- Job: the backbone of a small spinner lure. It links line to hook, holds the weighted body, and lets a blade carrier spin in front of it.
- Datum: the body's nose face, x toward the tail.
- Body: 19.5 mm long, bore 1.8 mm. At the nose the bore opens to 2.2 mm, inside a flat 2.7 mm across. At the tail is a 3 mm recess, 1 mm deep; the bore ends at x = 18.1 in a 118 degree cone. The body must not shift either way.
- In front of the nose: a loose 4 mm ball with a 1.1 mm hole, then a carrier 4.7 mm long over its two 0.9 mm holes. The carrier needs 0.5 to 3 mm of end play.
- Behind the tail: a closed hook eye, 2 mm inside, of 0.9 mm wire, free to swing.
- Front: takes 0.3 mm line or a 0.8 mm snap.
- Load: 50 N, line to hook, with no lasting bend.
- Room: 45 mm long; at the nose, within 4 mm of the body's axis, clear of the blade.
- Fresh and some salt water.
- 300,000 a year.

The hook eye, ball, carrier and body are all closed rings, so the shaft has to be threaded through them and closed afterwards. That suits wire: 0.7 mm stainless spring steel 302, hard drawn, which needs no plating.

At the rear it bends into a loop 2.3 mm inside, so the 0.9 mm hook wire swings freely. The wire then returns through the body beside the main leg. Together the legs are 1.42 mm across, so the 1.8 mm bore keeps the loop shut. The loop flares 20 degrees a side: the bore's end seats on it, and the slope is too steep to wedge. At 50 N the loop sees about 50 × 1.5 / π / 0.0337 = 710 MPa, against some 2,000 MPa.

The return leg ends in a 105 degree bend over the nose, which locks the body. It is turned 60 degrees sideways to let the tool past the main leg.

The front eye is 2 mm inside and closed by 4.4 wraps, which stop short enough to leave the carrier 1.35 mm of end play.

The part in CadQuery (millimetres):

```python
"""Shaft."""

from math import cos, radians, sin, tan
import cadquery as cq

WIRE_D = 0.7
LEG_PITCH = WIRE_D + 0.02  # the return leg lies beside the main leg all through the body
TIP_X, TIP_R, TIP_BEND = 0.5, 0.9, 105  # the tip hooks back over the nose and locks the body
TIP_TWIST = 60  # out of the plane of the legs, so that the bending tool passes the main leg
TIP_L = 2.0  # snipped level with the barrel, clear of the spinning blade
LOOP_X, LOOP_R, LOOP_FLARE = 21.1, 1.5, 20  # wider than the recess, and too steep to wedge the body or the hook
NECK_R = 1.5  # the end of the bore seats on the flare just behind this bend
EYE_X, EYE_TWIST = -16.1, 148
EYE_R, EYE_OUT, EYE_IN = 1 + WIRE_D / 2, 50, 30  # 2 mm inside, for a knot or a snap
WRAPS, WRAP_R, WRAP_PITCH, WRAP_END = 4.4, LEG_PITCH, WIRE_D + 0.04, 0.3


def shaft_path():
    """The middle of the wire: locking tip, return leg, rear loop, main leg, eye, wraps."""
    bend, flare, out, back = radians(TIP_BEND), radians(LOOP_FLARE), radians(EYE_OUT), radians(EYE_IN)
    neck_l, neck_h = NECK_R * sin(flare), NECK_R * (1 - cos(flare))
    flare_l = (LOOP_R * cos(flare) - LEG_PITCH / 2 - neck_h) / sin(flare)
    neck_x = LOOP_X - (LOOP_R + NECK_R) * sin(flare) - flare_l * cos(flare)
    tip = (
        cq.Workplane("XY")
        .moveTo(
            TIP_X - TIP_R * sin(bend) - TIP_L * cos(bend),
            TIP_R - TIP_R * cos(bend) + TIP_L * sin(bend),
        )
        .polarLine(TIP_L, -TIP_BEND)
        .tangentArcPoint((TIP_X, 0), relative=False)
        .wire()
        .val()
    )

    loop_x, loop_y = LOOP_X - LOOP_R * sin(flare), LOOP_R * cos(flare)
    rear = (
        cq.Workplane("XY")
        .moveTo(TIP_X, LEG_PITCH)
        .lineTo(neck_x, LEG_PITCH)
        .tangentArcPoint((neck_x + neck_l, LEG_PITCH + neck_h), relative=False)
        .lineTo(loop_x, LEG_PITCH / 2 + loop_y)
        .threePointArc((LOOP_X + LOOP_R, LEG_PITCH / 2), (loop_x, LEG_PITCH / 2 - loop_y))
        .lineTo(neck_x + neck_l, -neck_h)
        .tangentArcPoint((neck_x, 0), relative=False)
        .wire()
        .val()
    )

    corner_x, corner_l = EYE_X + EYE_R / sin(out), WRAP_R * tan(out / 2)
    front = (
        cq.Workplane("XY")
        .moveTo(neck_x, 0)
        .lineTo(corner_x + corner_l, 0)
        .tangentArcPoint((corner_x - corner_l * cos(out), corner_l * sin(out)), relative=False)
        .lineTo(EYE_X + EYE_R * sin(out), EYE_R * cos(out))
        .wire()
        .val()
    )
    turns = (180 + EYE_OUT + EYE_IN) / 360  # the eye climbs by one wire, to cross the main leg
    ring = cq.Wire.makeHelix(WRAP_R / turns, WRAP_R, EYE_R).moved(
        cq.Location((EYE_X, 0, 0), (0, 0, 1), 90 - EYE_OUT)
    )
    run = (
        cq.Workplane("XY", origin=(0, 0, WRAP_R))
        .moveTo(EYE_X + EYE_R * sin(back), -EYE_R * cos(back))
        .polarLine((EYE_R - WRAP_R) / tan(back), EYE_IN)
        .tangentArcPoint((WRAP_R * (1 - sin(back)), WRAP_R * cos(back)))
        .wire()
        .val()
    )
    coil = cq.Wire.makeHelix(WRAP_PITCH, WRAPS * WRAP_PITCH, WRAP_R, lefthand=True)
    wraps = coil.moved(
        cq.Location(cq.Plane(origin=(run.endPoint().x, 0, 0), xDir=(0, 0, 1), normal=(1, 0, 0)))
    )
    end = cq.Edge.makeLine(wraps.endPoint(), wraps.endPoint() + wraps.tangentAt(1) * WRAP_END)

    twist = cq.Location((0, 0, 0), (1, 0, 0), EYE_TWIST)
    lines = [tip.moved(cq.Location((0, LEG_PITCH, 0), (1, 0, 0), TIP_TWIST)), rear]
    lines += [line.moved(twist) for line in (front, ring, run, wraps, end)]
    return cq.Wire.assembleEdges([edge for line in lines for edge in line.Edges()])


path = shaft_path()
result = (
    cq.Workplane(cq.Plane(origin=path.startPoint(), normal=path.tangentAt(0)))
    .circle(WIRE_D / 2)
    .sweep(cq.Workplane(obj=path), transition="transformed")
)
```
